Each air conditioner has two places where a horizontal coil tube must turn 90° into a connecting pipe, and one part should serve both, which makes 4,000 a year. Each coil tube ends in a belled cup of 8.04 mm bore, 7 mm deep, and each pipe has a bore of 8.12 mm and needs 10 mm of lap; measured from the cup's mouth, the pipe's axis lies 27 mm out at the condenser and 22 mm out at the evaporator, and either pipe can be cut to the length that suits. The joints are brazed, and they carry R134a at up to 24 bar on the condenser's side and 14 bar on the evaporator's.

The two places differ only in how far the pipe stands from the coil, so an elbow with unequal legs can serve both if it is turned end for end.

At the condenser the leg in the cup must be 27 + 7 = 34 mm long, to the corner of the centre line. At the evaporator it must be 22 + 7 = 29 mm. I made one leg 34 mm and the other 29 mm. Whichever leg is left over enters the pipe, which is cut to meet it.

It is bent from soft copper tube, 7.94 mm outside, which leaves 0.1 mm in the cup and 0.19 mm in the pipe for the filler. With a 0.7 mm wall, 24 bar gives 2.4 × 6.5 / 1.4 = 11 MPa.

The bend radius is 16 mm. That leaves 13 mm of straight tube on the short leg, enough for the 10 mm lap with 3 mm to spare. A 20 mm radius would leave only 9 mm, and the bend would start inside the joint.

The part in CadQuery (millimetres):

```python
"""Coil elbow."""

import cadquery as cq

TUBE_D = 7.938
FIN_PITCH = 2
FINS = 88
PACK_L = FINS * FIN_PITCH
COIL_HALF = PACK_L + 0.5
TUBE_END = COIL_HALF + 13.5
CUP_L = 7
CONDENSER_X = 0
EVAPORATOR_X = -10
ELBOW_TUBE = (TUBE_D, 0.7, 16)
DUCT_PIPE_X = 202
HOT_PIPE_X = 217

HOT_IN_X = CONDENSER_X + TUBE_END
GAS_OUT_X = EVAPORATOR_X + TUBE_END
ELBOW_LONG, ELBOW_SHORT = HOT_PIPE_X - HOT_IN_X + CUP_L, DUCT_PIPE_X - GAS_OUT_X + CUP_L

d, wall, radius = ELBOW_TUBE
route = (
    cq.Workplane("XZ")
    .moveTo(0, 0)
    .lineTo(ELBOW_LONG - radius, 0)
    .tangentArcPoint((ELBOW_LONG, -radius), relative=False)
    .lineTo(ELBOW_LONG, -ELBOW_SHORT)
)

result = (
    cq.Workplane("YZ")
    .circle(d / 2)
    .circle(d / 2 - wall)
    .sweep(route)
)
```
